The last motor of a welding robot hangs under the wrist in the spatter and needs a housing. Measured back from a flat mounting face, a round gearhead of 58 mm fills the first 14 mm, then a 40 mm square motor runs to 119, all on one axis. The gearhead's four screw heads, 5.5 mm wide on a 51 mm circle, stand 3 mm out behind it. The face has four M3 threads on a 56 mm square about that axis. The motor is already wired: its angled plug reaches 22 mm off the axis beside the rear cap, and the 5.5 mm lead lies there at 18.5 mm. It leaves through the top, 109 mm back and 11 to the right, by a split grommet for a 13 mm hole in a 3.5 mm wall. Above, the wrist leaves 36 mm from the motor's axis. Each of the 400 robots a year takes one.

The motor is wired before it is covered, so the housing must be a deep cup that slides on from behind while the lead is drawn out through its hole. It is 128 mm long and leaves 5 mm behind the motor.

A cup this deep and narrow is slow to mill, so I sand cast it in A356, mouth down over a core. Walls are about 4 mm and taper by 1.2°. Inside it narrows from 53 to about 47 mm, which still leaves room beside the cap for the lead and its plug. A 61 mm round mouth, 22 deep, clears the gearhead and its screw heads, which end 17 back.

The flange is 70 mm square, 1 mm inside the room under the wrist, and 13 thick, so four M3x20 screws hold it. Only the mounting face is milled. The lead's hole gets a shallow spot face, which brings the tapered wall to the grommet's 3.5 mm.

The model, in CadQuery:

```python
"""Motor can.

The origin is the wrist's centre: the mounting face lies at x = 133, and the motor's axis at y = 0, z = -80.
x points toward the mounting face, y to the left as seen from behind, and z up.
"""

import cadquery as cq

CLEAR = {3: 3.4, 4: 4.5, 5: 5.5, 6: 6.6, 8: 9, 10: 11, 12: 13.5, 14: 15.5, 16: 18}
DRAFT = 1.2
BLEND = 5
GROMMET_D = 13
ALU_WALL = 4
MOTOR_6_AT = (0, -80)
LID_6_X = 133
LEAD_NOTCH = (24, 10, 9)
CAN_TOP, CAN_W = 5, 60
CAN_HOLES_X = LID_6_X - 13
CAN_HOLES = [(y, MOTOR_6_AT[1] + z) for y in (-28, 28) for z in (-28, 28)]
CAN_LEAD_HOLE = (LEAD_NOTCH[0], -11, MOTOR_6_AT[1] + 27.5)  # the lead is drawn out here as the can slides over the plugged motor


def square(side, r):
    return cq.Sketch().rect(side, side).vertices().fillet(r)


def disc(d):
    return cq.Sketch().circle(d / 2)


def pad(sketch, start, end, edge):
    """A sketch around the motor's axis, extruded toward -x from one level to another, with draft and a radius on its far edge."""
    face = cq.Plane(origin=(start, *MOTOR_6_AT), xDir=(0, 1, 0), normal=(-1, 0, 0))
    return (
        cq.Workplane(face)
        .placeSketch(sketch)
        .extrude(start - end, taper=DRAFT)
        .faces("<X")
        .edges()
        .fillet(edge)
    )


def motor_can_skin():
    skin = (
        pad(square(70, 7), LID_6_X, CAN_HOLES_X, 1)
        .union(pad(square(68, 30), CAN_HOLES_X + 1, LID_6_X - 29, 2))
        .union(pad(square(CAN_W, 17), CAN_HOLES_X + 1, CAN_TOP, 5))
    )
    # the inside corner around the can
    return skin.edges(cq.selectors.NearestToPointSelector((104, 30, -80))).fillet(BLEND)


def motor_can_room():
    return pad(square(CAN_W - 2 * ALU_WALL + 1, 12), LID_6_X + 10, CAN_TOP + ALU_WALL, 3).union(
        pad(disc(61), LID_6_X + 10, LID_6_X - 22, 2)
    )


screw_holes = (
    cq.Workplane("YZ", origin=(CAN_HOLES_X, 0, 0))
    .pushPoints(CAN_HOLES)
    .circle(CLEAR[3] / 2)
    .extrude(13)
)
lead_hole = cq.Workplane("XY", origin=CAN_LEAD_HOLE).circle(GROMMET_D / 2).extrude(-6)
spot_face = cq.Workplane("XY", origin=CAN_LEAD_HOLE).circle(18 / 2).extrude(3)

result = (
    motor_can_skin()
    .cut(motor_can_room())
    .cut(screw_holes)
    .cut(lead_hole)
    .cut(spot_face)
)
```
